A hand-held electronic dispenser drives its lead screw through a turning nut. This plate closes the drive frame's motor end and carries the motor and one of the nut's bearings. Sizes run from the nut's axis and the plane of the frame's post ends. The nut lies in front of that plane, the motor behind.

- Bearing: 13 mm outside, 5 mm wide, back face in the plane. Its inner ring, 8.2 mm across, turns with the nut.
- A 4 mm lead screw passes through on the nut's axis.
- Motor: 15 mm across, axis 10 mm above the nut's. Boss 6 x 0.8 mm, shaft 1.5 mm, two M1.6 threads 5 mm either side.
- Gears between nut and motor: 0.08 mm backlash, starting 5.4 mm in front of the plane.
- Frame posts: 10.8 mm either side, 3 mm above the nut's axis, with pilot holes for 2 mm screws.
- Thrust through the bearing: 34 N backward.
- Dry, 15 to 40 °C.
- 10,000 a year.

With 0.08 mm of backlash, the 10 mm between nut and motor is the size that matters. One moulding therefore holds both the bearing's seat and a 6.05 mm pocket for the motor's boss. Injection-moulded PBT-GF30 is stiff, creeps little and repeats that distance without machining.

The seat's 13.02 mm bore lets the bearing slide in without glue. It is 5 mm deep, so it ends 0.4 mm short of the gears. Behind it, an 11.4 mm hole leaves a 0.8 mm shoulder under the outer ring and clears the inner ring and screw.

The holes for the frame screws are 2.2 mm, so the bearing centres the plate, while the screws clamp it and carry the thrust.

Thrust puts 17 N on each ear. Bending at the ear's root is 17 N x 3.3 mm / (4.8 x 1.8² / 6 mm³) = 22 MPa. The posts' 3 mm offset adds some twist, which glass-filled PBT also bears. The plate is 1.8 mm thick and the seat's wall about 1.4 mm, near enough to cool evenly.

The model, in CadQuery:

```python
"""Motor plate."""

from math import radians, tan
import cadquery as cq

DRAFT = 1
BOSS = 4.4
CLEAR = 2.2
MODULE = 0.4
PINION_TEETH = 10
WHEEL_TEETH = 40
MOTOR_Z = MODULE * (PINION_TEETH + WHEEL_TEETH) / 2
MOTOR_D = 15
MOTOR_HOLES = 5
BEARING_D = 13
BEARING_WIDE = 5
SEAT_D = 16.2
SEAT_BORE = BEARING_D + 0.02
SHOULDER_D = 11.4
FRAME_LOW = 3
PLATE = 1.8
POSTS = [(-10.8, FRAME_LOW), (10.8, FRAME_LOW)]

seat_r = (SEAT_D - 0.4) / 2
seat = cq.Solid.makeCone(seat_r + BEARING_WIDE * tan(radians(DRAFT)), seat_r, BEARING_WIDE)
pocket = cq.Workplane("XY", origin=(0, MOTOR_Z, -PLATE)).circle(6.05 / 2).extrude(PLATE - 0.9)

plate = (
    cq.Workplane("XY")
    .circle(SEAT_D / 2)
    .extrude(-PLATE)
    .moveTo(0, MOTOR_Z / 2)
    .slot2D(MOTOR_Z + MOTOR_D, MOTOR_D, 90)
    .extrude(-PLATE)
    .moveTo(0, FRAME_LOW)
    .slot2D(2 * POSTS[1][0] + BOSS + 0.4, BOSS + 0.4)
    .extrude(-PLATE)
    .union(cq.Workplane(obj=seat))
    .moveTo(0, 0)
    .circle(SEAT_BORE / 2)
    .cutBlind(BEARING_WIDE)
    .moveTo(0, 0)
    .circle(SHOULDER_D / 2)
    .cutBlind(-PLATE)
    .cut(pocket)
    .moveTo(0, MOTOR_Z)
    .circle(2.6 / 2)
    .cutBlind(-PLATE)
    .pushPoints([(side * MOTOR_HOLES, MOTOR_Z) for side in (-1, 1)])
    .circle(1.8 / 2)
    .cutBlind(-PLATE)
    .pushPoints(POSTS)
    .circle(CLEAR / 2)
    .cutBlind(-PLATE)
)

result = plate
```
